This is the uppermost section of a rover's mast, between a slotted tube below and a warning lamp above. Yearly need: ten. Heights are in mm from its lower end.

- Below, it enters a tube of 20.825 bore by 50. A 4 mm spring pin, 24 long, crosses it at 12 and rests on the roots of that tube's slots, which sets height and turn.
- A head with two lights clamps it from 84 to 125, in a 20.8 bore.
- The lamp's socket, also 20.8 bore, covers it from 164 and seats on its upper end at 194.
- The tip of one M4 screw enters it from the rear at 174, square to the axis and in line with the pin.
- With the pin already fitted, a lead's 9.8 × 4.5 plug must pass through.
- Load: 11 N sideways at 323.
- Damp greenhouse air.

The plug decides the wall. Passing beside the 4 mm pin, its outer corners lie 8.1 mm from the axis. Stock tube of 20.64 mm with a 0.9 mm wall has an inside radius of 9.4 mm and lets it through.

Strength is no issue. Where the tube leaves the one below, 11 N × 273 mm makes 3.0 N m, or 11 MPa on 264 mm³. 6061-T6 is stiff, light and sold in this size.

The part is sawn to 194 mm, so that it reaches from 12 mm below the pin to the lamp socket's floor. The lower end has a 0.5 mm outside chamfer to enter the slotted tube.

The pin's hole is 4 mm through both walls, for a press fit. The screw's hole is 4.5 mm and goes through the rear wall only. The screw's tip drops in freely and keeps the lamp from lifting or turning. Black anodising finishes it.

The model, in build123d:

```python
"""Top tube."""

from build123d import *

M4_CLEAR = 4.5
TUBE_D = 20.637
TUBE_WALL = 0.9
TOP_TUBE_Z = (762, 956)
KEY_PIN_Z, TUBE_CHAMFER = 12, 0.5  # a pin this far above its lower end keys the tube
PIN_D = 4
SPIGOT_SCREW_Z = 936
UP = (Align.CENTER, Align.CENTER, Align.MIN)
CUT = Mode.SUBTRACT
ALONG_X = (0, 90, 0)


def tube(d, wall, length):
    with BuildPart() as plain:
        with BuildSketch():
            Circle(d / 2)
            Circle(d / 2 - wall, mode=CUT)
        extrude(amount=length)
    return plain.part


with BuildPart() as top:
    add(tube(TUBE_D, TUBE_WALL, TOP_TUBE_Z[1] - TOP_TUBE_Z[0]))
    chamfer(top.faces().sort_by(Axis.Z)[0].outer_wire().edges(), TUBE_CHAMFER)
    with Locations((0, 0, KEY_PIN_Z)):
        Cylinder(PIN_D / 2, 2 * TUBE_D, rotation=ALONG_X, mode=CUT)
    with Locations((0, 0, SPIGOT_SCREW_Z - TOP_TUBE_Z[0])):
        Cylinder(M4_CLEAR / 2, TUBE_D, rotation=ALONG_X, align=UP, mode=CUT)  # takes the tip of the lamp socket's screw

result = top.part
```
